Close the 60 mm bore under a gripper's circuit board to IP40, and draw heat from the board's power stage, which sits at (-1, -8.5) and meets the cover through a soft 10 x 10 pad. Taking z = 0 at the cover's outer face, the board's underside is at z = 4.2 and carries sockets 2 high and, at (7.3, 17.6) and (-7.3, -17.6), two screw heads 2.5 high; two standoffs above the board offer M2.5 threads at (7.3, -17.6) and (-7.3, 17.6), and a mounting plate slides past at z = -0.5. The yearly number is 600.

Heat and a flat outside decide this part. 6061 spreads the heat of the power stage over the whole disc, which a plastic lid wouldn't do.

The disc is 1.5 thick and 59.6 across. That leaves 0.2 all round in the bore, well under the 1 mm that IP40 allows. Two bosses, 6 across and 2.7 high, carry it against the board and keep it 0.7 clear of the sockets and 0.2 clear of the screw heads, so the disc can't be made much thicker. The screws pass through bosses and board into the standoffs, so the same two screws hold the board there too.

Their heads must not stand out, with only 0.5 to the plate below, so they are countersunk 1.35 deep. Bosses, rim and holes are milled from above; the part is then turned over, faced and countersunk.

The model, in build123d:

```python
"""Bottom cover. Origin in the middle of the underside. It closes the housing's bore and takes the power stage's heat."""

import math
from build123d import *

CLEAR = {2: 2.4, 2.5: 2.9, 3: 3.4, 6: 6.6}
SUNK_D = {2.5: 5.6, 3: 6.72, 6: 13.6}
EDGE = 0.3  # broken edges and small lead-ins
BOLT_R = 19
STANDOFF_ANGLE = 67.5
COVER_T, COVER_PLAY, BOSS_D, BOSS_H = 1.5, 0.4, 6, 2.7
BORE_D = 60


def polar(r, *angles):
    return [(r * math.cos(math.radians(a)), r * math.sin(math.radians(a))) for a in angles]


COVER_SCREWS = polar(BOLT_R, -STANDOFF_ANGLE, 180 - STANDOFF_ANGLE)
UP = (Align.CENTER, Align.CENTER, Align.MIN)


def from_below(z, spots):
    """Places on a face at height z that looks down."""
    return [Pos(x, y, z) * Rot(180, 0, 0) for x, y in spots]


def rims(part, d, z):
    """The circular edges of diameter d at height z."""
    return [e for e in part.edges().filter_by(GeomType.CIRCLE) if abs(2 * e.radius - d) < 0.01 and abs(e.arc_center.Z - z) < 0.01]


d = BORE_D - COVER_PLAY
with BuildPart() as cover:
    Cylinder(d / 2, COVER_T, align=UP)
    chamfer(rims(cover, d, COVER_T), EDGE)
    with Locations(COVER_SCREWS):
        Cylinder(BOSS_D / 2, COVER_T + BOSS_H, align=UP)
    with Locations(from_below(0, COVER_SCREWS)):
        CounterSinkHole(CLEAR[2.5] / 2, SUNK_D[2.5] / 2, counter_sink_angle=90)

result = cover.part
```
